If a welding robot's arm overruns its travel, a soft stop has to take the blow before the castings meet. Four equal ones sit on the arm.

- Each stands on a flat seat 34 mm wide, with an M6 thread 10 mm deep in its middle.
- A flat metal face strikes it squarely. First contact must come 30 mm above the seat, because the stop angles are set for that.
- At the worst joint the drive's peak of 1,400 N m acts 142 mm from the pivot, which makes about 10 kN.
- At that joint's backward stop the castings meet once the buffer is squeezed by about 9 mm.
- No metal of the fixing may be struck first.
- It must be replaceable on site with one hex key.
- Oil mist, spatter and workshop temperatures.
- Quantity: 6,000 a year.

At 6,000 a year a small mould pays, and TPU gives a tough elastic block that oil mist doesn't spoil. The buffer is a plain cylinder, 30 mm across and 30 mm high, so it stays inside the 34 mm seat and meets the striking face where the stop angle needs it.

One M6 screw holds it through an 8 mm thick floor. The head sits in a 14.5 mm well and ends 14 mm above the seat, which leaves 16 mm of squeeze before the head is struck. At the worst joint's backward stop there is less: the castings meet after about 9 mm.

Near the top the ring is about 29 mm outside and 15 mm inside, so 10 kN presses it with some 21 MPa, and its rounded end with about twice that until it flattens. It will bulge a good deal, and a hit at speed presses harder still, so a strike test must show that the screw's head isn't reached, and that at the backward stop the squeeze stays below 9 mm. If it doesn't, the buffer needs a harder TPU.

The outside leans 1° for the mould, and the struck edge is rounded to 3 mm so it doesn't chip.

The part in build123d (millimetres):

```python
"""Buffer."""

import functools
import math
from build123d import *

def polar(radius, angle, centre=(0, 0)):
    return (centre[0] + radius * math.cos(math.radians(angle)), centre[1] + radius * math.sin(math.radians(angle)))


DRAFT = 1.5
BUFFER_D, BUFFER_H, BUFFER_FLOOR = 30, 30, 8
WAYS = {"+X": (1, 0, 0), "-X": (-1, 0, 0), "+Y": (0, 1, 0), "-Y": (0, -1, 0), "+Z": (0, 0, 1), "-Z": (0, 0, -1)}


def spot(way, level, point=(0, 0)):
    """The point (u, v) of the plane that is square to "way" at that level."""
    u, v = point
    return {"X": (level, u, v), "Y": (u, level, v), "Z": (u, v, level)}[way[1]]


def facing(way, level, point=(0, 0)):
    """A place on that plane, with its z along "way"."""
    across = {"+X": (0, 1, 0), "-X": (0, -1, 0)}.get(way, (1, 0, 0))
    return Plane(spot(way, level, point), x_dir=across, z_dir=WAYS[way]).location


def outline(corners, inset=0):
    """The face inside a band laid anticlockwise round circles (u, v, radius); a negative radius is a hollow corner."""
    if len(corners) == 1:
        return Face(Wire.make_circle(corners[0][2] - inset, Plane((*corners[0][:2], 0))))
    sides = []
    for (u0, v0, r0), (u1, v1, r1) in zip(corners, corners[1:] + corners[:1]):
        out = math.degrees(math.atan2(v1 - v0, u1 - u0) - math.acos((r0 - r1) / math.hypot(u1 - u0, v1 - v0)))
        sides.append((Vector(polar(r0 - inset, out, (u0, v0))), Vector(polar(r1 - inset, out, (u1, v1)))))
    edges = []
    for (start, end), (following, _) in zip(sides, sides[1:] + sides[:1]):
        edges.append(Edge.make_line(start, end))
        if (following - end).length > 1e-6:
            edges.append(Edge.make_tangent_arc(end, end - start, following))
    return Face(Wire(edges))


def prism(corners, way, start, end, draft=DRAFT, edge=0, inset=0):
    """That outline from one level to another along an axis, narrowing by the draft, with the far edge rounded."""
    natural = {"X": "+X", "Y": "-Y", "Z": "+Z"}[way[-1]]
    height = (end - start) * (-1 if natural == "-Y" else 1)
    solid = Solid.extrude(outline(corners, inset), (0, 0, height))
    if draft:
        walls = [f for f in solid.faces() if abs(f.normal_at().Z) < 0.5]
        solid = solid.draft(walls, Plane.XY, math.copysign(1, height) * draft)
    if edge:
        solid = solid.fillet(edge, solid.faces().sort_by(Axis.Z)[-1 if height > 0 else 0].edges())
    return facing(natural, start) * solid


@functools.cache
def buffer_forms():
    room = prism([(0, 0, 3.5)], "Z", 0, BUFFER_FLOOR)
    return prism([(0, 0, BUFFER_D / 2)], "Z", 0, BUFFER_H, 1, 3) - prism([(0, 0, 7.25)], "Z", BUFFER_FLOOR, BUFFER_H + 1, -1), room


forms = buffer_forms()

with BuildPart() as cover:
    add(forms[0])
    add(forms[1], mode=Mode.SUBTRACT)

result = cover.part
```
